We need the outer skin round the front half of a warehouse robot. Datum: the floor below the middle of the wheel axle; all in mm. In plan the body is 584 wide, with a front arc of radius 600 reaching 412 ahead and corners of radius 90. The chassis rim ends at 62 high; the top cover lies at 175. Six posts with M4 threads end at 172: at 264 each side, 170 and 265 ahead, and at 82 each side, 377 ahead. Wheel arches of radius 110 surround the axle, which is 90 high. Light strips fill both corners up to 80, from 150 ahead. A 3 thick end panel, 3.3 behind the skin, reaches 260 to each side and 147 high, and dips to 115 in the middle, the dip being 195 wide at the top and 103 at the bottom; its upper edge needs backing. A pane above the dip shows 82 x 41, centred 141.5 high. The cover's scanner pocket, 138 wide at 175 and narrowing at 45°, sinks 5 into the top. 500 a year.

A curved skin with this many edges, at 500 a year, suits injection moulding. I use PC-ABS, which takes knocks, with a 3 mm wall. The sides lean in by 2°, so the part leaves the mould upward or downward; only the pane's opening lies across that way and needs a slide.

A flange at the top fills the 3 mm between posts and cover, and reaches 36 in from the body's outline to take the six posts. Its holes are 5.5, loose round M4. The opening for the end panel stops at 142, so the panel laps 5 behind it, and its edge is bevelled. Four ribs, 1.8 thick at the root, hang from the flange. Each ends in a 7 mm finger that stands 0.5 behind the panel's upper edge and backs it without screws. The root is 60% of the outer wall that the ribs also join, which is the usual limit; a root of 2.4 would be 80%, and sink marks would show on the outside.

The lower edge, the arches and the light strips all get a seam of 0.5. A notch 5.5 deep with 45° sides lets the scanner pocket in.

The part in CadQuery (millimetres):

```python
"""Front band."""

import math
import cadquery as cq

HALF_WIDTH, HALF_LENGTH, END_R, CORNER_R = 292, 412, 600, 90
GROUND_GAP, RIM_Z, BAND_TOP, COVER_TOP = 20, 62, 175, 215
WALL = 3
SEAM = 0.5
BAND_DRAFT = 2
BAND_EDGE_R, BAND_FLANGE = 5, 36
PANEL_HALF, PANEL_TOP, DIP_TOP_HALF, DIP_HALF, DIP_Z = 256, 142, 100, 54, 110
PANEL_INSET, PANEL_LAP, PANEL_CORNER_R, BAND_BEVEL = 3.3, 5, 7, (4, 1.5)
BAND_RIB, BAND_RIB_ANGLES, FINGER_L, FINGER_PLAY = (22, 1.8), (13.5, 19), 7, 0.3  # the rib's root is 60% of the wall, against sink marks
WINDOW = (82, 41)
WINDOW_Z = 141.5
LIGHT_FROM_Y = -150
LIGHT_TOP = 80
SCANNER_POCKET = (132, -334)
SCANNER_SINK = 5
POCKET_SLOPE = 45
ARCH_R = 110
WHEEL_D = 180
AXLE_Z = WHEEL_D / 2
CLEAR = {3: 3.4, 4: 4.5, 5: 5.5, 6: 6.6, 8: 9, 10: 11}
POSTS = [(264, -170), (264, -265), (82, -377)]
FOOT_DRAFT = 0.6


def tan(angle):
    return math.tan(math.radians(angle))


def polar(r, angle, centre=(0, 0)):
    return centre[0] + r * math.cos(math.radians(angle)), centre[1] + r * math.sin(math.radians(angle))


def both_sides(points):
    return [(side * x, y) for side in (-1, 1) for x, y in points]


def symmetric(points):
    """An outline from its right half."""
    return [*points, *[(-x, y) for x, y in reversed(points)]]


def lean(z):
    """How far the band has leant inward at that height."""
    return (z - RIM_Z) * tan(BAND_DRAFT)


def along_x(points, half):
    """Extrudes a section drawn as (y, z) to both sides."""
    return cq.Workplane("YZ").polyline(points).close().extrude(half, both=True)


def along_y(points, y0, y1):
    """Extrudes a section drawn as (x, z)."""
    return cq.Workplane("XZ", origin=(0, y1, 0)).polyline(points).close().extrude(y1 - y0)


def outline(inset=0):
    """The body in plan: straight sides, arched ends and round corners."""
    x, y = HALF_WIDTH - inset, HALF_LENGTH - inset
    shoulder = y - END_R + inset + math.sqrt((END_R - inset) ** 2 - x * x)
    return (
        cq.Sketch()
        .arc((-x, -shoulder), (0, -y), (x, -shoulder))
        .segment((x, -shoulder), (x, shoulder))
        .arc((x, shoulder), (0, y), (-x, shoulder))
        .segment((-x, shoulder), (-x, -shoulder))
        .assemble()
        .vertices()
        .fillet(CORNER_R - inset)
    )


def drafted(sketch, z0, z1):
    """The sketch at z0, narrowing toward z1."""
    return cq.Workplane("XY", origin=(0, 0, z0)).placeSketch(sketch).extrude(z1 - z0, taper=BAND_DRAFT)


def skin(inset, z0, z1, edge_r):
    """The solid inside a face that leans like the band."""
    return drafted(outline(inset + lean(z0)), z0, z1).faces(">Z").edges().fillet(edge_r)


def arch(r):
    """The wheel arch: a half circle on two legs that spread."""
    spread = 2
    foot = r / math.cos(math.radians(spread)) + (AXLE_Z - GROUND_GAP) * tan(spread)
    right, left = polar(r, spread, (0, AXLE_Z)), polar(r, 180 - spread, (0, AXLE_Z))
    return (
        cq.Workplane("YZ")
        .moveTo(*right)
        .threePointArc((0, AXLE_Z + r), left)
        .lineTo(-foot, GROUND_GAP)
        .lineTo(foot, GROUND_GAP)
        .close()
        .extrude(400, both=True)
    )


def panel_opening():
    """The opening for the end panel as (x, z)."""
    return [(PANEL_HALF + 1, RIM_Z - 10), (PANEL_HALF - 1, PANEL_TOP), (DIP_TOP_HALF, PANEL_TOP), (DIP_HALF, DIP_Z)]


def band_window(size):
    """The way of the slide that forms the window in the dip."""
    section = cq.Sketch().rect(size[1] + 1.5, size[0] + 1.5).vertices().fillet(5)
    return cq.Workplane("ZX", origin=(0, -HALF_LENGTH - 40, WINDOW_Z)).placeSketch(section).extrude(60, taper=1)


def band_outside():
    half, depth = SCANNER_POCKET[0] / 2 + WALL + SEAM, SCANNER_SINK + SEAM
    pocket = [(half + way * depth * tan(POCKET_SLOPE), BAND_TOP + way * depth) for way in (-1, 1)]
    return (
        skin(0, RIM_Z + SEAM, BAND_TOP, BAND_EDGE_R)
        .cut(along_x([(-45, 0), (-52, COVER_TOP), (500, COVER_TOP), (500, 0)], 400))
        .cut(along_y(symmetric(pocket), -450, -300))
    )


def band_room():
    return skin(WALL, RIM_Z - 5, BAND_TOP - WALL, BAND_EDGE_R - WALL)


def bevel_opening(piece):
    """Bevels the panel opening's outer edge, the longer leg on the band's face."""
    edge = piece.edges(cq.selectors.NearestToPointSelector((0, -HALF_LENGTH, DIP_Z))).val()
    # the first length is laid on the first face that holds the edge
    first = next(f for f in piece.faces().vals() if any(edge.isSame(e) for e in f.Edges()))
    lengths = BAND_BEVEL[::-1] if first.geomType() == "PLANE" else BAND_BEVEL
    return piece.newObject([edge]).chamfer(*lengths)


def band_rib():
    """Hangs from the top flange; its finger backs the end panel's upper edge."""
    (length, t), top, slot = BAND_RIB, BAND_TOP - WALL + 0.2, PANEL_TOP + PANEL_LAP + 1
    start, back, tip = lean(slot) + WALL - 0.5, lean(slot) + PANEL_INSET + WALL + FINGER_PLAY, slot - FINGER_L
    section = symmetric([(t / 2 - (top - tip) * tan(FOOT_DRAFT), tip), (t / 2, top)])
    side = [(start, top), (start, slot), (back, slot), (back + 1, tip), (back + length / 2, tip), (start + length, top)]
    return along_y(section, -HALF_LENGTH, -HALF_LENGTH + 2 * length).intersect(
        along_x([(y - HALF_LENGTH, z) for y, z in side], t)
    )


def make_front_band():
    opening = along_y(symmetric(panel_opening()), -450, -300).edges("|Y").fillet(PANEL_CORNER_R)
    post_holes = (
        cq.Workplane("XY", origin=(0, 0, BAND_TOP - WALL))
        .pushPoints(both_sides(POSTS))
        .circle(CLEAR[5] / 2)
        .extrude(WALL)
    )
    piece = (
        bevel_opening(band_outside().cut(opening))
        .cut(band_room())
        .cut(drafted(outline(BAND_FLANGE), BAND_TOP - WALL - 1, BAND_TOP + 1))
        .cut(arch(ARCH_R + SEAM))
        .cut(band_window(WINDOW))
        .cut(post_holes)
    )
    rib, arc_y = band_rib(), END_R - HALF_LENGTH
    for side in (-1, 1):
        for angle in BAND_RIB_ANGLES:
            piece = piece.union(rib.rotate((0, arc_y, 0), (0, arc_y, 1), side * angle))
    light = [(LIGHT_FROM_Y + 2, RIM_Z - 10), (LIGHT_FROM_Y + SEAM, LIGHT_TOP + SEAM), (-450, LIGHT_TOP + SEAM), (-450, RIM_Z - 10)]
    return piece.cut(along_x(light, 400))


result = make_front_band()
```
